Between a taper roller bearing and its lock nut, on an upright spindle turned to 69.98 mm, a ring must pass about 10 kN of axial force and give a rubber lip seal for an 80 mm shaft its running surface. Measured from the end face of the housing, the bearing's inner ring ends 13 mm inside and the 10 mm wide seal lies flush; the nut and its tab washer follow the ring, and a hook spanner and a punch must reach them from the side. The spindle turns slowly by hand, with grease within and workshop dust outside, and 120 rings are needed a year.

A lip seal wears a groove in soft steel where dust collects, so the ring is turned from C45 tube and hardened, and its 80 mm land is ground.

The bore is ground to 70.06 mm. That leaves 0.08 mm on the spindle, so the ring slides freely while the nut sets the bearings. Its length is 17 mm: 13 to reach the housing's face and 4 more to lift the washer and nut clear of it, where the spanner and punch can get at them. A ring that ended flush would put the washer's tabs against the seal.

All four edges have 0.8 mm chamfers, so that the lip isn't cut when the ring is pushed through the seal. The end faces that remain are about 790 mm² each. The bearing's inner ring has a corner of about 1.6 mm at its bore, so it touches only from 73.2 mm outward: about 620 mm², which carry 10 kN at about 16 MPa, little for hardened steel.

The part in build123d (millimetres):

```python
"""Slew seal ring. z = 0 is its end against the bearing, 13 mm inside the housing's end face; z runs out toward the lock nut."""

from collections import namedtuple
from build123d import *

Spindle = namedtuple("Spindle", "bearing bore od width cone cup roller angle lean apex land seal pitch length hole fillet lock")
Lock = namedtuple("Lock", "size d height slot slot_depth ring tips thickness")
SLEW = Spindle("32014", 70, 110, 25, 25, 19, 9.4, 16.17, 14.67, -161.4, 80, 10, 2, 140, 34.5, 1.5, Lock(14, 92, 12, 8, 3.5, 85, 98, 1.5))
SEAL_GAP = 3
RING_PROUD = 4
RING_PLAY = 0.06


def half_section(*points):
    """A turned outline through (diameter, z) or (diameter, z, chamfer)."""
    spots, line = [Vector(p[0] / 2, 0, p[1]) for p in points], []
    for k, (point, spot) in enumerate(zip(points, spots)):
        neighbours = spots[k - 1], spots[(k + 1) % len(spots)]
        line += [spot + (n - spot).normalized() * point[2] for n in neighbours] if len(point) > 2 else [spot]
    return Face(Wire.make_polygon(line))


def bush(d, bore, length, edge=0.4):
    with BuildPart() as ring:
        revolve(half_section((bore, 0, edge), (d, 0, edge), (d, length, edge), (bore, length, edge)), Axis.Z)
    return ring.part


def cone_back(j):
    return j.seal + SEAL_GAP


j = SLEW

result = bush(j.land, j.bore + RING_PLAY, cone_back(j) + RING_PROUD, 0.8)
```
